A sensor chip reads the angle of a servo motor from a small magnet on the end of its shaft. This hub carries the magnet. Datum: shaft axis and the end face of the shaft's stub; positive toward the chip.
- Stub: steel, 7.98 mm across, free over its last 13.5 mm
- Magnet: 6 mm across, 2 mm thick, magnetised across its diameter; its outer face at +3 mm
- The chip's face is at about +4 mm; nothing may stand in front of the magnet
- The hub must not bend the magnet's field, nor slip at 3,000 rpm and hard reversals
- It must come off for service; any angle on the stub will do
- Afterwards a carrier with a 15.2 mm bore is passed over the hub
- About 80 °C
- 20,000 a year

Brass carries no flux and cuts quickly, so the hub is turned from C360 bar.

It is 14 mm across and 10 mm long, and passes the carrier's bore with 0.6 mm all round. An 8 mm bore, 7 mm deep, takes the stub and stops on its end face, which sets the magnet's height without a gauge. A 1 mm web separates the stub from the magnet's pocket. The pocket is 6.05 mm wide, for glue, and 2 mm deep, so the magnet ends flush. A 4 mm hole through the web lets air out as the magnet goes in.

Two M3 holes at 90° take set screws, 4.5 mm from the open end. They lock the hub at any angle and let it come off again. The wall is 3 mm thick, so 3 mm screws end flush and nothing catches the carrier. The outer rims are broken by 0.3 mm.

The model, in FreeCAD:

```python
"""Encoder hub. Z = 0 is its open end and +Z points toward the chip; the end face of the stub, the datum, lies at Z = 7."""

import FreeCAD as App
import Part
from FreeCAD import Vector

M3 = 3
GLUE_LINE = 0.05
STUB_D = 8
HUB_D = 14
HUB_L = 10
HUB_BORE_L = 7
HUB_VENT_D = 4
HUB_EDGE = 0.3
SET_SCREW_Z = 4.5
SET_SCREW_ANGLES = (0, 90)
SENSOR_MAGNET_D, SENSOR_MAGNET_T = 6, 2


def half_section(*points):
    """A profile through (radius, z) points, to be revolved about Z."""
    corners = [Vector(x, 0, z) for x, z in points]
    return Part.Face(Part.makePolygon(corners + corners[:1]))


def on_hub(angle, radius):
    """Where a set screw stands at that radius, looking outward."""
    turn = App.Placement(Vector(0, 0, 0), App.Rotation(Vector(0, 0, 1), angle))
    return turn * App.Placement(Vector(radius, 0, SET_SCREW_Z), App.Rotation(Vector(0, 1, 0), 90))


r, bore, vent, pocket, edge = HUB_D / 2, STUB_D / 2, HUB_VENT_D / 2, (SENSOR_MAGNET_D + GLUE_LINE) / 2, HUB_EDGE
section = half_section((bore + edge, 0), (r - edge, 0), (r, edge), (r, HUB_L - edge), (r - edge, HUB_L), (pocket + edge, HUB_L), (pocket, HUB_L - edge),
                       (pocket, HUB_L - SENSOR_MAGNET_T), (vent, HUB_L - SENSOR_MAGNET_T), (vent, HUB_BORE_L), (bore, HUB_BORE_L), (bore, edge))
hub = section.revolve(Vector(0, 0, 0), Vector(0, 0, 1), 360)
for angle in SET_SCREW_ANGLES:
    hole = Part.makeCylinder(M3 / 2, r)
    hub = hub.cut(hole.transformed(on_hub(angle, 2).toMatrix()))

result = hub
Part.show(result)
```
